The tilt drive of a small camera has two pulleys at a fixed distance, so its toothed belt needs a tensioner that is set once.

Datum: the large pulley's axis and the floor of the belt pocket; the small pulley lies 64.7 mm along.
- An M3 thread in the floor, 35.5 mm along and 8.2 mm above the line of centres.
- The belt is 6 mm wide and runs 3.5 to 9.5 mm above the floor.
- The smooth back of the upper run must be pressed to 3.2 mm above the line of centres, adjustable by at least 1 mm each way.
- The pocket's wall is 15 mm above the line; the cover is 11.8 mm above the floor.
- About 50 N from the belt, which moves at some 10 mm/s.
- Dry nitrogen, no lubrication. Ten a year.

At 10 mm/s and 50 N the belt's back can slide on a fixed post, so no roller or bearing is needed. Acetal slides well dry.

The post is 10 mm in diameter with a 3.2 mm hole 1.5 mm off centre. Turned about its screw, it moves its lower side 1.5 mm up or down from the middle setting. The screw then clamps it. The belt tries to turn it with 50 N x 1.5 mm and, as it slides with a friction of about 0.3, with 15 N x 5 mm more: 0.15 N m in all. Tightened to 0.5 N m, the screw presses with some 800 N. Even if the acetal creeps until only a third of that is left, 270 N x 0.2 x 2.2 mm under the head and as much under the foot still hold 0.24 N m.

A larger throw has no room. The post reaches 6.5 mm from the screw's axis, and the pocket's wall is 6.8 mm away. On the thin side 1.9 mm of wall remains round the hole.

The length of 9.8 mm reaches just past the belt's upper edge. With a low button head of 1.65 mm on top, 0.35 mm is left below the cover. It is turned, parted off, faced, and drilled off centre.

The part in build123d (millimetres):

```python
"""Belt eccentric. Turned about its screw from its highest to its lowest setting, it takes up 1.5 mm of belt; turned back, it lets the belt off the large pulley.

The origin lies on the post's own axis, at the pocket's floor; z points to the cover and, in the middle setting, x to the large pulley.
"""

from build123d import *

BELOW = (Align.CENTER, Align.CENTER, Align.MAX)
LEAD_IN = 0.5  # chamfer on the post's upper edge
ECCENTRIC_D = 10
ECCENTRIC_L = 9.8
ECCENTRIC_THROW = 1.5


def outline(points, plane=Plane.XY):
    """A closed outline; a third number chamfers its corner."""
    run = []
    for before, corner, after in zip(points[-1:] + points, points, points[1:] + points[:1]):
        here = Vector(*corner[:2])
        run += [here + (Vector(*other[:2]) - here).normalized() * corner[2] for other in (before, after)] if len(corner) > 2 else [here]
    if sum(a.cross(b).Z for a, b in zip(run, run[1:] + run[:1])) < 0:
        run.reverse()
    with BuildSketch(plane) as sketch:
        Polygon(*run, align=None)
    return sketch.sketch


def half_section(points):
    """Radius and height of each corner of a turned piece."""
    return outline(points, Plane.XZ)


def drill(places, d, depth):
    with Locations(*places):
        Cylinder(d / 2, depth, align=BELOW, mode=Mode.SUBTRACT)


with BuildPart() as eccentric:
    revolve(half_section([(0, 0), (ECCENTRIC_D / 2, 0), (ECCENTRIC_D / 2, ECCENTRIC_L, LEAD_IN), (0, ECCENTRIC_L)]), Axis.Z)
    drill([Pos(-ECCENTRIC_THROW, 0, ECCENTRIC_L)], 3.2, ECCENTRIC_L)

result = eccentric.part
```
